A tap changer hangs from the underside of a transformer's cover and is drawn up by a nut above. Design the seal between the two.
- The tap changer's neck passes the cover through a round hole of 42.6 mm with two flats. The neck is 42 mm across, and 38 mm across its own flats.
- Round the neck, a recess 56 mm across and 3 mm deep faces the cover. Its rim meets the cover, so the seal's final height is 3 mm.
- Squeeze between 15 and 30%.
- The rubber must have room to spread inside the recess.
- Mineral oil at up to 105 °C and 35 kPa on one side, weather on the other, frost to -25 °C.
- 600 a year.

Nitrile rubber stands hot mineral oil, and a flat ring can be die-cut from sheet with no mould.

The recess fixes the final height at 3 mm. Sheet of 4 mm is then squeezed by 25%, inside the band asked for.

Rubber keeps its volume, so the width has to allow for spreading. The ring is 43 mm inside and 52 mm outside, 4.5 mm wide. Squeezed, it becomes about 4.5 × 4 / 3 = 6 mm wide, and the recess offers 7 mm between neck and wall. It cannot fill the space and hold the rim off the cover.

The 43 mm bore slips over the neck and lies just outside the 42.6 mm hole, so the whole ring is backed by the cover. It stays round, since the neck's flats only leave more room inside it.

The part in CadQuery (millimetres):

```python
"""Tap gasket."""

import cadquery as cq

THIN_SEAL = 4
SPIGOT_D = 42
TAP_GASKET_D = 52

outer_d = TAP_GASKET_D
inner_d = SPIGOT_D + 1
height = THIN_SEAL

result = (
    cq.Workplane("XY")
    .circle(outer_d / 2)
    .circle(inner_d / 2)
    .extrude(height)
)
```
